- Function: hang a 100 W servo motor in an opening of a cast robot forearm, and let its belt be tightened.
- Datum: the motor's axis, with x along the forearm and y upward.
- The opening is 46 mm along x and 43 mm high. The motor enters through it from outside.
- Beside the opening lies a milled seat in a recess 79 mm long and 26 mm high. It has two M4 threads, right through its 8 mm wall, at (±29, 0).
- Motor: 40 mm square flange, 6 mm thick, whose face lies level with the seat; 30 mm spigot, 3 mm high; four 4.5 mm holes on a 46 mm circle at 45°.
- The belt runs 23 mm outside the seat, at 14° to x. Its pull reaches 99 N.
- Belt adjustment: at least 1.5 mm each way.
- Enclosed and dry; 400 a year.

Motor and seat lie on the same side of this part, and the opening leaves nothing to rest on above or below the motor. So the plate is a 42 mm square with two ears, 75 mm long overall. Each ear is 16 mm high and bears on the milled seat.

A slot in each ear lets the plate slide 2 mm each way along x. The belt runs at 14° to that, so the slide changes the pulley distance by 2 × cos 14° = 1.9 mm, which is enough.

Belt pull tilts the plate with 99 × 23 = 2,280 N mm, or 39 N at each screw. Across the 8 mm from screw to ear root that gives 39 × 8/67 = 5 MPa. Thread length therefore sets the 5 mm thickness: M4 × 10 screws through the motor's 6 mm flange get 4 mm of thread.

A 30.3 mm hole centres the motor. The plate is laser-cut from mild steel, tapped and zinc plated.

CAD program (CadQuery, mm):

```python
"""Bend motor plate."""

import cadquery as cq

CLEAR = {3: 3.4, 4: 4.5, 5: 5.5, 6: 6.6, 8: 9, 10: 11, 14: 15.5}

# the motor
frame = 40
spigot = 30
pcd = 46
screw = 4

MOTOR_PLATE = 5  # thickness of the plate, which lies on the face of the motor's flange
screws = [(-29, 0), (29, 0)]

h = frame / 2 + 1
x = screws[1][0] + 8.5

ears = (
    cq.Workplane("XY")
    .rect(2 * x, 2 * 8)
    .extrude(MOTOR_PLATE)
    .edges("|Z")
    .fillet(4)
)

plate = (
    cq.Workplane("XY")
    .rect(2 * h, 2 * h)
    .extrude(MOTOR_PLATE)
    .edges("|Z")
    .fillet(5)
    .union(ears)
)

# the inner corners between the ears and the plate
plate = (
    plate.edges("|Z")
    .edges(cq.selectors.BoxSelector((-h - 1, -9, -1), (h + 1, 9, MOTOR_PLATE + 1)))
    .fillet(1)
)

plate = (
    plate.faces(">Z")
    .workplane(origin=(0, 0, 0))
    .hole(spigot + 2 * 0.15)
    .faces(">Z")
    .workplane(origin=(0, 0, 0))
    .polarArray(pcd / 2, 45, 360, 4)
    .hole(screw)
)

# The slots let the motor slide 2 each way, which tightens its belt.
result = (
    plate.faces(">Z")
    .workplane(origin=(0, 0, 0))
    .pushPoints(screws)
    .slot2D(2 * 2 + CLEAR[4], CLEAR[4])
    .cutThruAll()
)
```
